- Closes the rear of a 20 mm air cylinder and stops the piston there. All depths are from the housing's rear face, which bolts to a flat plate.
- Recess: 22 mm, to depth 4; the 20 mm bore follows.
- Held by a DIN 472 circlip, 22 x 1, whose inner side is at depth 2.7.
- Seal: O-ring 17 x 1.5.
- The piston's 10 mm stop must land at depth 8. Air enters through a 1.5 mm hole centred at 8.5, which must stay open.
- Pressure up to 7 bar, or 220 N outward. A dealer must be able to take it out with circlip pliers and low-pressure air.
- 1,500 a year.

With only 220 N to hold, the circlip needs no help from threads, and a light turned plug of anodised 6061-T6 is enough. Its 21.8 mm flange bears on the circlip. The flange is 1.15 mm thick, 0.15 less than the space behind the ring, so the circlip can always snap home.

The body is 19.9 mm and reaches to depth 8, where its flat end meets the piston's stop. The O-ring groove, 17.6 mm across and 2 wide, sits 1 mm back from that end. The ring is squeezed 20%, and its groove ends 0.75 mm short of the air hole.

A 12.6 mm boss passes through the circlip and ends at depth 1.3, below the mounting face.

The part in OpenSCAD (millimetres):

```openscad
// Bore plug. Its origin is on the flange face that bears on the circlip, at depth 2.7; +z points out of the housing.

$fn = 96;

LEAD_IN = 0.3;
EDGE_BREAK = 0.3;
BORE = 20;  // H8 over the hardcoat: honed oversize before it, and polished to Ra 0.4 after it
RECESS_D = 22;
RING_GROOVE_AT = 1.7;  // groove to DIN 472 for a 22 x 1 ring
PLUG_SEAT_AT = 4;
PISTON_AT = 9;
PISTON_STOP = 1;
RING_THICK = 1;
PLUG_AT = RING_GROOVE_AT + RING_THICK;
PLUG_FLANGE_D = RECESS_D - 0.2;
PLUG_FLANGE = PLUG_SEAT_AT - PLUG_AT - 0.15;
PLUG_D = BORE - 0.1;
PLUG_LENGTH = PISTON_AT - PISTON_STOP - PLUG_AT;
PLUG_GROOVE_D = 17.6;
PLUG_GROOVE_WIDTH = 2;
PLUG_LAND = 1;
PLUG_BOSS_D = 12.6;
PLUG_BOSS = 1.4;

groove_end = PLUG_LENGTH - PLUG_LAND;
steps = [
    [PLUG_D - 2 * LEAD_IN, -PLUG_LENGTH], [PLUG_D, LEAD_IN - PLUG_LENGTH],
    [PLUG_D, -groove_end], [PLUG_GROOVE_D, -groove_end],
    [PLUG_GROOVE_D, PLUG_GROOVE_WIDTH - groove_end], [PLUG_D, PLUG_GROOVE_WIDTH - groove_end],
    [PLUG_D, -PLUG_FLANGE], [PLUG_FLANGE_D, -PLUG_FLANGE], [PLUG_FLANGE_D, 0],
    [PLUG_BOSS_D, 0], [PLUG_BOSS_D, PLUG_BOSS - EDGE_BREAK], [PLUG_BOSS_D - 2 * EDGE_BREAK, PLUG_BOSS],
];

module plug() {
    rotate_extrude()
        polygon(concat(
            [[0, -PLUG_LENGTH]],
            [for (s = steps) [s[0] / 2, s[1]]],
            [[0, PLUG_BOSS]]
        ));
}

plug();
```
